Inside the base of a robot arm, a 20 mm guard tube hangs down the waist axis and turns slowly with the arm. Round it spins a pulley with a 21 mm bore, so the tube's free end must be held central. A flanged plain bush is chosen: 20 x 23 x 7, with a 30 mm flange 1.5 mm thick.

Below lies a coil of harness, 13.5 mm thick on a 46 mm radius. It winds and unwinds, and must never touch the belt or pulley above.

Datum: the waist axis, in the plane of two shelves that face down. They have M4 threads at (-41, 28) and (-41, -28). Above that plane the pulley's screw heads start at 3.5 mm. The column's wall is 71 mm from the axis, and a motor plate comes as near as x = -49.6. We build 1,000 a year.

Two jobs fall to one piece here: a bearing seat and a screen. A disc does both. The coil reaches 46 + 6.75 = 53 mm from the axis, so I give the disc a radius of 62 mm, which covers it and leaves 9 mm to the column. Unwound, the coil spreads further, but at 13.5 mm it is too thick for that gap. On the motor's side it is cut off straight at x = -47.5, 2 mm from the plate at its nearest, which screens the rest of the coil.

The tube has only 0.5 mm to the spinning bore all round. Plain clearance holes could use up much of that, so the two M4 screws are countersunk and centre the disc. Their holes and the reamed 23 mm seat are made in one jig.

The blank is laser-cut from 4 mm 6061. That takes the countersinks, and with its flange below, the 7 mm bush stands only 1.5 mm proud on top, 2 mm short of the turning screw heads.

CAD program (FreeCAD, mm):

```python
"""J1 tube steady. z = 0 lies against the shelves, and z runs down, so the countersinks open below."""

import math

import FreeCAD as App
import Part
from FreeCAD import Vector

CLEAR = {2.5: 2.9, 3: 3.4, 4: 4.5, 5: 5.5, 6: 6.6, 8: 9}
SINK_D = {CLEAR[3]: 6.8, CLEAR[4]: 9.1}  # countersinks for ISO 10642, by their clearance hole


def polar(r, degrees, x=0, y=0):
    return Vector(x + r * math.cos(math.radians(degrees)), y + r * math.sin(math.radians(degrees)), 0)


def tangents(outline):
    """Each circle with the start angle and the sweep of its arc."""
    normals = [math.degrees(math.atan2(b[1] - a[1], b[0] - a[0]) - math.acos((a[2] - b[2]) / math.dist(a[:2], b[:2]))) for a, b in zip(outline, outline[1:] + outline[:1])]
    return [(x, y, r, start, (end - start) % 360) for (x, y, r), start, end in zip(outline, normals[-1:] + normals[:-1], normals)]


def wire_of(outline):
    arcs, edges = tangents(outline), []
    for (x, y, r, start, sweep), after in zip(arcs, arcs[1:] + arcs[:1]):
        edges.append(Part.Arc(*[polar(r, start + sweep * k / 2, x, y) for k in range(3)]).toShape())
        edges.append(Part.LineSegment(polar(r, start + sweep, x, y), polar(*after[2:4], *after[:2])).toShape())
    return Part.Wire(edges)


J1_STEADY_SCREWS = [(-41, 28), (-41, -28)]
J1_BUSH_OD = 23
STEADY_T = 4


def steady(outline, bush_od, screws):
    """The countersunk screws centre it: their holes and the bush's seat are made in one jig."""
    piece = Part.Face(wire_of(outline)).extrude(Vector(0, 0, STEADY_T))
    piece = piece.cut(Part.makeCylinder(bush_od / 2, STEADY_T))
    r = CLEAR[4] / 2
    sink_r = SINK_D[CLEAR[4]] / 2
    sink_depth = sink_r - r
    for x, y in screws:
        piece = piece.cut(Part.makeCylinder(r, STEADY_T, Vector(x, y, 0)))
        piece = piece.cut(Part.makeCone(r, sink_r, sink_depth, Vector(x, y, STEADY_T - sink_depth)))
    return piece


J1_GUARD = [(0, 0, 62), (-41, 38.5, 6.5), (-41, -38.5, 6.5)]  # J1's steady spans the column, and keeps the harness's coil off belt and pulley

result = steady(J1_GUARD, J1_BUSH_OD, J1_STEADY_SCREWS)
Part.show(result)
```
